A short circuit makes transformer coils push their upper and lower yokes apart. Four ties, one near each upright corner of the core, hold the yoke clamps together.

What the part meets, measured from the line through its two bolts:
- one M8 bolt in the upper clamp and one in the lower, each in a 9 mm hole of the clamp, 320 mm apart, both clamp faces in one plane;
- the coil, whose taped surface is 21 mm away on one side and must keep 8 mm of air;
- the case wall, 25 mm away on the other side.

Pull: 1.5 kN each. It also carries its share when core and coils are lifted by the upper clamps, at most 320 N. Everything is varnished and baked together. Yearly need: 4,000.

Both clamp faces lie in one plane, so a straight flat strip can take the pull without bending. I cut it from 3 mm S235 by laser, tumble it and paint it.

Air to the coil limits the width. Half the strip may use 21 - 8 = 13 mm; at 25 mm wide it uses 12.5 mm and leaves 8.5 mm of air. Play in the bolt holes could eat up to 1 mm of that, so the gap has to be gauged at assembly. A 30 mm strip would leave only 6 mm.

The two holes are 9 mm, so that the M8 bolts still enter when the stacked core comes out a little tall or short. At a hole the section is (25 - 9) x 3 = 48 mm2, and 1,500 N makes 31 MPa, far below the 235 MPa of the steel. The ends run 15 mm past the centres of the holes, which makes the strip 350 mm long. It is the same either way up and either way round.

The model, in build123d:

```python
"""Tie plate, drawn lying flat: its upright length runs along Y, and the origin is midway between the bolts."""

from build123d import *

PLATE = 3
CLEAR = {6: 8, 8: 9, 10: 11}  # clearance holes by thread
SIDES = (-1, 1)
ON_FACE = (Align.CENTER, Align.CENTER, Align.MIN)
LEG_W = 70
WINDOW_H = 250
YOKE_OFF = (WINDOW_H + LEG_W) / 2
TIE_W = 25
TIE_END = 15
Z = Vector(0, 0, 1)
TIE_HOLES = [((0, end * YOKE_OFF, 0), Z, CLEAR[8]) for end in SIDES]


def facing(point, way):
    return Plane(point, z_dir=way).location


def pierce(holes):
    """Cuts holes through one wall of the piece that is being built."""
    for point, way, d in holes:
        with Locations(facing(point, way)):
            Cylinder(d / 2, 4 * PLATE, mode=Mode.SUBTRACT)


with BuildPart() as tie:
    Box(TIE_W, 2 * (YOKE_OFF + TIE_END), PLATE, align=ON_FACE)
    pierce(TIE_HOLES)

result = tie.part
```
